This open lower half of a hexagonal electronics box, 400 mm across flats, stands on a motion platform's base, 40 a year, and carries every panel part, so that the hood lifts off with no wiring but its own earth lead; 230 V gear inside needs earthing, cooling air and guarding from fingers. Faces look to 30°, 90° and so on, and places are (mm anticlockwise from the face's middle, mm up): on 270°, Ø22 parts at (62, 121), (66, 62) and (−72, 120), and a nameplate's 3 mm rivets on 110 × 34 round (−19, 60); on 30°, a Ø22 socket at (−45, 145); on 90°, an 80 mm fan at (0, 132), screws on 71.5, and an M4 earth screw at (80, 150). Grommets, 44 × 22, sit 22 up, at ±62 on 210° and 330° and 0 on 30° and 150°; M6 screws pass the floor at (±128, 100) and (±98, −122) round a Ø290 air inlet and hold the electronics' steel tray 5 mm above it, whose air slots are 10 mm wide, and the hood slopes inward at 53.6° to the horizontal from 186 up, with an M4 screw 10 mm up each slope.

Forty a year don't pay for press tools, so the tub is one laser-cut blank of 1.5 mm DC01: a floor and six petals that fold up into walls. All panel openings are cut flat with the outline. The corner seams are TIG welded and dressed, which makes the box stiff and one earthed body.

Each wall ends in a 19 mm ledge, bent inward to the hood's slope. Six such ledges centre the hood by themselves, and each has a 5.4 mm hole for a clinch nut, so the hood's screws need no loose nuts.

Air enters through the Ø290 floor opening and nine slots, 54 × 9 mm, in each of the four side walls. The fan has its own grille of 4 mm slots. These slot widths keep out a 12 mm test finger; over the floor opening the tray does so, and the box mustn't be live without it. The cut edges are brushed or chamfered, since hands and leads touch them, and the tub is painted black. Paint all over would part the earth lug from the steel, so a spot 12 mm across round the earth screw's hole is masked on the inside before painting, and the lug's ring, 9 mm across, lies on bare steel.

The part in CadQuery (millimetres):

```python
"""Tub. One blank: the floor and six walls, each with a ledge that slopes like the hood, and so centres it."""

import math
import cadquery as cq

CLEARANCE = {3: 3.4, 4: 4.5, 5: 5.5, 6: 6.6}
BASE_VENT_D = 290  # lets air up under the tray
HOOD_FLATS, HOOD_TOP_FLATS, HOOD_WALL, HOOD_H = 400, 316, 186, 243  # the hood ends at the crease, and lies on the tub's ledges
HOOD_T, HOOD_BEND_R, HOOD_SEAM = 1.5, 1.5, 0.3
SHEET_BREAK = 0.3  # brushed onto the outer edges of tub and hood
FRONT, REAR, STOP_FACE = 270, 90, 30
FACES = range(30, 360, 60)
VENT_FACES, VENT_L, VENT_W, VENT_PITCH, VENT_Z = (30, 150, 210, 330), 54, 9, (66, 26), 78
CLINCH_HOLE = 5.4
LAMP_AT, INLET_AT, NETWORK_AT, STOP_AT = (62, 121), (66, 62), (-72, 120), (-45, 145)  # along the face, up
PANEL_HOLE = 22.3  # IEC 60947-5-1
NAMEPLATE_AT = (-19, 60)
RIVET_PITCH = (110, 34)
RIVET_D = 3
FAN_W = 80
FAN_PITCH = 71.5
FAN_Z = 132
GRILLE_W = 4
GRILLE_PITCH = 8
ENTRIES = ((330, -62), (330, 62), (30, 0), (150, 0), (210, -62), (210, 62))  # face and place of each leg's grommet
ENTRY_W, ENTRY_H, ENTRY_R, ENTRY_Z = 44, 22, 4, 22  # a lead's plug passes the hole before its grommet goes in
LEDGE_L, HOOD_SCREW_UP = 19, 10
TUB_EARTH_AT = (80, 150)  # before painting, a spot 12 across is masked round this hole on the inside, for the earth lug
TRAY_SCREWS = [(128, 100), (-128, 100), (98, -122), (-98, -122)]
FLIP = cq.Location((0, 0, 0), (1, 0, 0), 180)


def polar(radius, angle):
    return radius * math.cos(math.radians(angle)), radius * math.sin(math.radians(angle))


def corners(length, width, x=0, y=0):
    return [(x + i * length / 2, y + j * width / 2) for i, j in ((1, 1), (-1, 1), (-1, -1), (1, -1))]


def taper(length, start, end):
    return [(0, -start / 2), (length, -end / 2), (length, end / 2), (0, start / 2)]


def wall_plane(out):
    """A plane at a distance from the outside of the wall that looks to +x: x along it, y up, z outward."""
    return cq.Workplane("YZ", origin=(HOOD_FLATS / 2 + out, 0, 0))


def on_face(face, body):
    """Turns a body from the side that looks to +x to a face of the tub."""
    return body.rotate((0, 0, 0), (0, 0, 1), face)


SHOULDER_SLOPE = math.degrees(math.atan2(HOOD_H - HOOD_WALL, (HOOD_FLATS - HOOD_TOP_FLATS) / 2))
LEDGE_BEND = 90 - SHOULDER_SLOPE


def setback(angle):
    return (HOOD_BEND_R + HOOD_T) * math.tan(math.radians(angle / 2))


def petal_width(reach):
    """Neighbouring petals leave a seam between their inner edges, which is welded and dressed."""
    return 2 * reach * math.tan(math.radians(30)) - HOOD_SEAM


RUN, RISE = polar(1, SHOULDER_SLOPE)
TUB_FLOOR, TUB_RIM = HOOD_FLATS / 2 - setback(90), HOOD_WALL - HOOD_T / RUN
WALL_LENGTH = TUB_RIM - setback(90) - setback(LEDGE_BEND)
LEDGE_REACH = TUB_FLOOR + HOOD_BEND_R * RISE
TUB_WIDTHS = (petal_width(TUB_FLOOR), petal_width(LEDGE_REACH), petal_width(LEDGE_REACH - LEDGE_L * RUN))  # foot, wall, edge of the ledge
LEDGE_NUT = HOOD_SCREW_UP + HOOD_T * RISE / RUN - setback(LEDGE_BEND)  # from the end of the bend


def air_slots(sketch, face, wider=0):
    """The vents of a side wall or the fan's grille in the rear one."""
    if face == REAR:
        for y in range(-4 * GRILLE_PITCH, 5 * GRILLE_PITCH, GRILLE_PITCH):
            length = round(2 * math.sqrt((FAN_W / 2 - 2) ** 2 - y ** 2))
            sketch = sketch.pushPoints([(0, FAN_Z + y)]).slot2D(length + wider, GRILLE_W + wider)
        return sketch
    places = [(i * VENT_PITCH[0], VENT_Z + j * VENT_PITCH[1]) for i in (-1, 0, 1) for j in (-1, 0, 1)]
    return sketch.pushPoints(places).slot2D(VENT_L + wider, VENT_W + wider)


def wall_holes(face):
    """What is cut out of one wall, seen from outside, with y = 0 on the base."""
    sketch = wall_plane(-2 * HOOD_T)
    if face in (*VENT_FACES, REAR):
        sketch = air_slots(sketch, face)
    if face == FRONT:
        sketch = sketch.pushPoints([LAMP_AT, INLET_AT, NETWORK_AT]).circle(PANEL_HOLE / 2)
        sketch = sketch.pushPoints(corners(*RIVET_PITCH, *NAMEPLATE_AT)).circle(RIVET_D / 2 + 0.05)
    if face == STOP_FACE:
        sketch = sketch.pushPoints([STOP_AT]).circle(PANEL_HOLE / 2)
    if face == REAR:
        sketch = sketch.pushPoints(corners(FAN_PITCH, FAN_PITCH, 0, FAN_Z) + [TUB_EARTH_AT]).circle(CLEARANCE[4] / 2)
    holes = sketch.extrude(4 * HOOD_T)
    for along in [along for wall, along in ENTRIES if wall == face]:
        entry = (
            wall_plane(-2 * HOOD_T)
            .center(along, ENTRY_Z)
            .rect(ENTRY_W, ENTRY_H)
            .extrude(4 * HOOD_T)
            .edges("|X")
            .fillet(ENTRY_R)
        )
        holes = holes.union(entry)
    return holes


def bend(at, radius, thickness, angle, width):
    """A bend in sheet, and the place where the sheet goes on. It starts along x, at a place on its hollow side, and turns to -z."""
    side = width / 2
    part = (
        cq.Workplane("YZ")
        .polyline([
            (-side, 0),
            (side, 0),
            (side, thickness - SHEET_BREAK),
            (side - SHEET_BREAK, thickness),
            (-side + SHEET_BREAK, thickness),
            (-side, thickness - SHEET_BREAK),
        ])
        .close()
        .revolve(angle, (0, -radius, 0), (1, -radius, 0))
    )
    end = at * cq.Location((0, 0, -radius), (0, 1, 0), angle) * cq.Location((0, 0, radius))
    return part.val().moved(at), end


def flap(length, start, end, free_end=True):
    """Flat sheet that goes on along x from a bend. The cut edges of its outer face are broken, and a free end's inner edge too."""
    sheet = cq.Workplane("XY").polyline(taper(length, start, end)).close().extrude(HOOD_T)
    if free_end:
        edges = sheet.edges("(>Z and (not <X)) or (>X and #Z)")
    else:
        edges = sheet.edges(">Z and (not <X) and (not >X)")
    return edges.chamfer(SHEET_BREAK)


def tub_petal():
    """Wall and ledge of the side that looks to +x."""
    foot, wide, edge = TUB_WIDTHS
    lower, wall = bend(cq.Location((TUB_FLOOR, 0, HOOD_T)) * FLIP, HOOD_BEND_R, HOOD_T, 90, foot)
    upper, ledge = bend(wall * cq.Location((WALL_LENGTH, 0, 0)), HOOD_BEND_R, HOOD_T, LEDGE_BEND, wide)
    nut_hole = cq.Workplane("XY").center(LEDGE_NUT, 0).circle(CLINCH_HOLE / 2).extrude(HOOD_T)
    wall_sheet = flap(WALL_LENGTH, wide, wide, free_end=False)
    ledge_sheet = flap(LEDGE_L, wide, edge).cut(nut_hole)
    return (
        cq.Workplane(obj=lower)
        .union(cq.Workplane(obj=wall_sheet.val().moved(wall)))
        .union(cq.Workplane(obj=upper))
        .union(cq.Workplane(obj=ledge_sheet.val().moved(ledge)))
    )


petal = tub_petal()
part = (
    cq.Workplane("XY")
    .polygon(6, 2 * TUB_FLOOR / math.cos(math.radians(30)))
    .circle(BASE_VENT_D / 2)
    .pushPoints(TRAY_SCREWS)
    .circle(CLEARANCE[6] / 2)
    .extrude(HOOD_T)
    .edges(cq.selectors.RadiusNthSelector(-1))  # the vent in the floor
    .chamfer(SHEET_BREAK)
)
for face in FACES:
    part = part.union(on_face(face, petal))
for face in FACES:
    part = part.cut(on_face(face, wall_holes(face)))
for face in (*VENT_FACES, REAR):  # fingers reach the slots, so their edges are broken too
    slots = air_slots(wall_plane(SHEET_BREAK), face, 4 * SHEET_BREAK).extrude(-2 * SHEET_BREAK, taper=45)
    part = part.cut(on_face(face, slots))

result = part
```
